Each leg of a roller conveyor is a 63.5 mm square steel tube with 3.2 mm walls and 6 mm outer corner radii. Design the piece that closes its lower end and takes the M16 stud of a levelling foot on the tube's axis; a lock nut tightens against it from below. The heavier conveyor weighs about 350 kg and carries a 20 kg panel. On an uneven floor only three of its six legs may bear, and the one that stands alone on its side then takes half the weight, so allow 1.9 kN on each. The stud must be free to rise into the tube. The yearly need is 144, for indoor use.

A welded plate closes the tube and holds the thread in one piece. It is laser cut from S235, then drilled and tapped M16 right through, so the stud can rise into the leg.

The thickness follows from the thread. At 19 mm it gives 1.2 diameters of engagement, which is ample for 1.9 kN and also steadies the stud when someone pushes the conveyor sideways. A plate as thin as the tube's 3.2 mm wall would hold less than two turns at 2 mm pitch.

The outline is 61.5 mm square with 6 mm corners. That is 1 mm inside the tube on every side, which leaves a small step for the weld and keeps the plate from standing proud. Tumbling breaks the cut edges before welding, and the plate is painted with the frame.

The model, in CadQuery:

```python
"""Foot plate."""

import cadquery as cq

TUBE = 63.5
TUBE_R = 6
FOOT_PLATE_T = 19.05

result = (
    cq.Workplane("XY")
    .box(TUBE - 2, TUBE - 2, FOOT_PLATE_T, centered=(True, True, False))
    .edges("|Z")
    .fillet(TUBE_R)
    .faces(">Z")
    .workplane(origin=(0, 0, FOOT_PLATE_T))
    .hole(16)
)
```
